The shaft of a transfer switch ends each throw on a fixed stop, and this part is that stop. A hardened Ø8 mm pin on the flywheel comes down 24 mm from the shaft's axis, first on the button of a shock absorber, then on the stop.

Datum is the upper face of the stop plate. The pin's underside must come to rest 37.5 mm above it. The absorber has an M12 × 1 body, plain and Ø10 over its first 3 mm, and passes through a Ø12.2 hole in the plate. Its Ø9 button stands 17 mm before the body when free. The pin should press it by an adjustable 9 of its 10 mm.

Braking takes about 500 N, 700 at most. At rest, 1.8 N m / 24 mm = 75 N stays on the stop. The flywheel's face runs 10.5 mm from the absorber's axis. Indoors; 3,000 transfers; 6,000 a year.

The stop has to surround the absorber's button, so it is a sleeve on the absorber's own thread. It is turned from C45 bar and zinc plated. Its 37.5 mm length alone sets the height at which the pin rests.

- **Outside:** Ø18 leaves 1.5 mm to the flywheel's face and a 3 mm wall over the thread.
- **Mouth:** the bore narrows to Ø11. The Ø9 button still has 1 mm all round, and the pin rests on a ring 3.2 mm wide. C45 resists the repeated blows there better than mild steel.
- **Thread:** M12 × 1, 30 mm deep from the plate's end. With 9 mm of the button showing, the absorber's body ends 17 − 9 = 8 mm below the mouth and its thread starts 26.5 mm above the plate. That leaves 3.5 mm of thread above it, but the absorber may be screwed up from there by less than 1 mm: with 10 mm of the button showing, it bottoms just as the pin reaches the stop, and with more, before.

The outer edges have 0.3 mm chamfers.

CAD program (FreeCAD, mm):

```python
"""Stop sleeve. Screws on a damper's nose and is drawn against the stop plate by the damper's nut; its mouth is the fixed stop."""

import FreeCAD as App
import Part
from FreeCAD import Vector

DAMPER_D = 12
DAMPER_PITCH = 1
DAMPER_STROKE = 10
DAMPER_USED = DAMPER_STROKE - 1  # then the striker pin lies on the stop sleeve
STRIKER = 8
STOP_U = -(DAMPER_USED + STRIKER) / 2
STOP_D = 18
STOP_TAPPED = 30
STOP_EDGE = 0.3
STOP_PLATE_U = -46
STOP_L = STOP_U - STOP_PLATE_U

sleeve = Part.makeCylinder(STOP_D / 2, STOP_L)
sleeve = sleeve.makeChamfer(STOP_EDGE, [e for e in sleeve.Edges if isinstance(e.Curve, Part.Circle)])
sleeve = sleeve.cut(Part.makeCylinder((DAMPER_D - DAMPER_PITCH) / 2, STOP_L))
sleeve = sleeve.cut(Part.makeCylinder(DAMPER_D / 2, STOP_TAPPED))

result = sleeve
Part.show(result)
```
